A left-hand glazed cabinet door, 452.5 x 996 mm, needs the upright for its free edge. Two rails of the same section, still to be chosen, meet it at the corners. The pane measures 358.5 x 902 mm, is centred across the door's width and is 3 mm thick at its bevelled edge, rising to 4 mm over 28 mm; 7 mm beads hold it from behind and must lie 0.6 mm below the door's back. Two 90 mm barrel bolts lie on the back at top and bottom, 32 mm from the free edge, with pairs of 2.5 x 16 screws 16 mm apart, 9 and 81 mm from the door's ends. A meeting strip is glued to the free edge and laps 16 mm over the back, 4 mm thick there. A 1.5 mm strike is screwed on through it, 8 mm from the free edge, 20.5 mm above and below mid-height. Someone tugging the locked neighbouring door puts 100 N on it there. The door may be 25 mm thick. Visible wood is cherry; 200 a year.

Held by its bolts at both ends and pulled in the middle, the stile is a beam 996 mm long. I make it 55 mm wide and up to 24 mm thick, in solid cherry. Counting only the 46 mm beside the glass at 21.5 mm thick, the stress is (100 x 996 / 4) / (46 x 21.5² / 6) = 7 MPa, low for cherry.

The glass rebate is 9 mm wide and 11 mm deep. It leaves 1 mm of play at the pane's edge and covers 8 mm of glass. Pane and bead fit its depth with 0.4 mm to spare at the pane's edge, and 0.1 mm at the rebate's lip, where the bevelled glass is thicker.

The piece is run as a moulding and mitred at both ends, so the profile turns the corners unbroken. Two 8 mm dowels in each mitre keep the joint from twisting. Pilot holes of 1.8 mm take the strike's screws and the bolts' inner pairs. The outer pairs, 9 mm from the ends, fall beyond the mitres and belong to the rails.

The part in CadQuery (millimetres):

```python
"""Upper bolt stile."""

import math

import cadquery as cq

HUTCH_H = 1000
DOOR_T = 24
STILE_W = 55
BAND_T = 21.5
DOOR_GAP = 2
REBATE_W = 9
REBATE_DEPTH = 11
STRIP_T = 4
STRIP_SEAT = 16
UPPER_H = HUTCH_H - 2 * DOOR_GAP
LEAF_T = 1.4
STRIKE_T = 1.5
BOLT_IN = 32
BOLT_L = 90
DOWEL = (8, 30)
HINGE_SCREW = (2.5, 16)
DOOR_DOWELS_IN = (24, 38)
LOCK_SCREW_Z = 20.5
BOLT_SCREW_Y = 8
BOLT_SCREW_END = 9
ROOT = STILE_W - REBATE_W
DOOR_FACE = [(0, 0), (0, 17), (4, 22, 1.1), (5, 22), (7, DOOR_T, 0.55), (16, DOOR_T), (19, BAND_T, 0.6), (45, BAND_T),
             (46, 19.5), (STILE_W, 15, 0.8), (STILE_W, REBATE_DEPTH), (ROOT, REBATE_DEPTH)]
GLAZED = DOOR_FACE + [(ROOT, 0)]
BOTH = (-1, 1)

height = UPPER_H
pilot_d = round(0.7 * HINGE_SCREW[0], 1)
pilot_depth = HINGE_SCREW[1] + 1

STRIKE_SCREWS = [(STRIP_SEAT / 2, end * LOCK_SCREW_Z) for end in BOTH]
# The bolts' outer screws fall beyond the mitres, in the rails.
BOLT_SCREWS = [(BOLT_IN + hand * BOLT_SCREW_Y, end * (height / 2 - BOLT_L + BOLT_SCREW_END))
               for end in BOTH for hand in BOTH]

# An upright frame member, mitred at both ends; the origin is the middle of the frame's outer rear edge.
profile = cq.Workplane(cq.Plane(origin=(0, 0, 0), xDir=(0, 1, 0), normal=(0, 0, 1))).moveTo(*GLAZED[0])
for point in GLAZED[1:]:
    if len(point) == 3:
        profile = profile.sagittaArc(point[:2], point[2])
    else:
        profile = profile.lineTo(*point)

mitred = (
    cq.Workplane("YZ")
    .polyline([(0, -height / 2), (STILE_W, STILE_W - height / 2), (STILE_W, height / 2 - STILE_W), (0, height / 2)])
    .close()
    .extrude(2 * DOOR_T, both=True)
)

stile = profile.close().extrude(height / 2, both=True).intersect(mitred)

# In the mitre at each end of the stile.
for end in BOTH:
    mitre = cq.Plane(origin=(-BAND_T / 2, 0, end * height / 2), xDir=(1, 0, 0), normal=(0, 1, end))
    stile = (
        stile.copyWorkplane(cq.Workplane(mitre))
        .pushPoints([(0, end * u * math.sqrt(2)) for u in DOOR_DOWELS_IN])
        .hole(DOWEL[0], DOWEL[1] / 2 + 1)
    )

# Pilot holes for the bolts at the bottom and the top, and for the strike.
stile = (
    stile.copyWorkplane(cq.Workplane("YZ", origin=(LEAF_T, 0, 0)))
    .pushPoints(BOLT_SCREWS)
    .hole(pilot_d, pilot_depth)
    .copyWorkplane(cq.Workplane("YZ", origin=(STRIP_T + STRIKE_T, 0, 0)))
    .pushPoints(STRIKE_SCREWS)
    .hole(pilot_d, pilot_depth)
)

result = stile
```
